We need the sheet for a 30 mm stator stack in a two-phase stepper motor. All positions are from the shaft's axis.

The rotor is 34.86 mm in diameter with 50 teeth, and runs with a 0.07 mm gap. Eight coils are wound in place by a flat nozzle 1.5 mm wide. Flux alternates at up to 2,267 Hz.

The caps at both ends have 34.98 mm spigots that enter the bore, and bodies 56.6 and 56.8 mm square. Four M3 tie screws pass through at radius 27.8 mm, 24° off the centre lines. The motor's M4 mounting screws, heads 7 mm across, are driven past the corners on a 47.14 mm square.

At 6,000 motors a year, that is enough sheets for 6,000 stacks; you set the thickness.

At 2,267 Hz solid iron would heat through eddy currents, so the stack is sixty insulated sheets of 0.5 mm M400-50A. That makes 360,000 stampings a year, which justifies a progressive die.

Eight poles, 6 mm wide, carry six teeth each at the rotor's 7.2° pitch. Poles 45° apart are 6¼ pitches apart, which gives the quarter-pitch shift between phases. Slot mouths of 1.9 mm pass the 1.5 mm nozzle.

The 35 mm bore sets the gap and is honed once the sheets are stacked. The 3.2 mm tie-screw holes lie behind pole roots, where the flux turns sideways into the yoke, and keep 1.2 mm to the outer edge. The 56.4 mm square has its corners recessed to 19.1 mm from the centre lines for the mounting screws.

CAD program (CadQuery, mm):

```python
"""Stator lamination."""

from math import cos, radians, sin
import cadquery as cq

FRAME = 56.4
RECESS_AT = 19.1
RECESS_R = 5
EDGE_R = 3
M3_CLOSE = 3.2
TIE_R = 27.8
TIE_ANGLE = 24
SHEET = 0.5
STATOR_BEVEL = 3
BORE_D = 35
POLES = 8
POLE_STEP = 360 / POLES
POLE_ANGLES = [POLE_STEP * (k + 0.5) for k in range(POLES)]
POLE_W = 6
POLE_TEETH = 6
SHOE_BACK = 19.4
MOUTH_W = 1.9  # passes a flat winding nozzle 1.5 wide
YOKE_AT = 24.4  # beside a pole
SLOT_FLOOR = 24.7  # between poles
PUNCH_R = 0.3
TOOTH_GAP = 1.3
TOOTH_H = 0.8
TOOTH_ROOT_R = 0.5
TEETH = 50
TOOTH_STEP = 360 / TEETH


def turned(x, y, angle):
    c, s = cos(radians(angle)), sin(radians(angle))
    return x * c - y * s, x * s + y * c


def winding_slot():
    """The slot that lies on the x axis, between two poles."""
    half = radians(POLE_STEP / 2)
    floor_corner = (SLOT_FLOOR, (SLOT_FLOOR * cos(half) - YOKE_AT) / sin(half))
    side = [turned(SHOE_BACK, POLE_W / 2, -POLE_STEP / 2), turned(YOKE_AT, POLE_W / 2, -POLE_STEP / 2), floor_corner]
    return (
        cq.Workplane("XY")
        .polyline(side + [(x, -y) for x, y in reversed(side)])
        .close()
        .extrude(SHEET)
        .edges("|Z")
        .fillet(PUNCH_R)
    )


def stator_gap_angles():
    return [pole + (k - POLE_TEETH / 2) * TOOTH_STEP for pole in POLE_ANGLES for k in range(1, POLE_TEETH)]


def reaches(distance):
    """Picks the edges that lie this far out along x or y."""
    return lambda e: abs(max(abs(e.Center().x), abs(e.Center().y)) - distance) < 0.01


recesses = (
    cq.Workplane("XY")
    .rarray(2 * RECESS_AT + FRAME, 2 * RECESS_AT + FRAME, 2, 2)
    .rect(FRAME, FRAME)
    .extrude(SHEET)
    .edges("|Z")
    .fillet(RECESS_R)
)

sheet = cq.Workplane("XY").rect(FRAME, FRAME).extrude(SHEET).cut(recesses)
sheet = sheet.edges("|Z").filter(reaches(FRAME / 2)).chamfer(STATOR_BEVEL)
sheet = sheet.edges("|Z").filter(reaches(FRAME / 2)).fillet(EDGE_R)
sheet = sheet.edges("|Z").filter(reaches(FRAME / 2 - STATOR_BEVEL)).fillet(PUNCH_R)

sheet = sheet.cut(cq.Workplane("XY").circle(BORE_D / 2).extrude(SHEET))

slot = winding_slot()
for k in range(POLES):
    sheet = sheet.cut(slot.rotate((0, 0, 0), (0, 0, 1), k * POLE_STEP))

mouths = cq.Workplane("XY").polarArray(BORE_D / 2, 0, 360, POLES).rect(POLE_W, MOUTH_W).extrude(SHEET)
sheet = sheet.cut(mouths)

tooth_gap = (
    cq.Workplane("XY")
    .center(BORE_D / 2, 0)
    .rect(2 * TOOTH_H, TOOTH_GAP)
    .extrude(SHEET)
    .edges("|Z")
    .fillet(TOOTH_ROOT_R)
)
for angle in stator_gap_angles():
    sheet = sheet.cut(tooth_gap.rotate((0, 0, 0), (0, 0, 1), angle))

ties = cq.Workplane("XY").polarArray(TIE_R, TIE_ANGLE, 360, 4).circle(M3_CLOSE / 2).extrude(SHEET)
result = sheet.cut(ties)
```
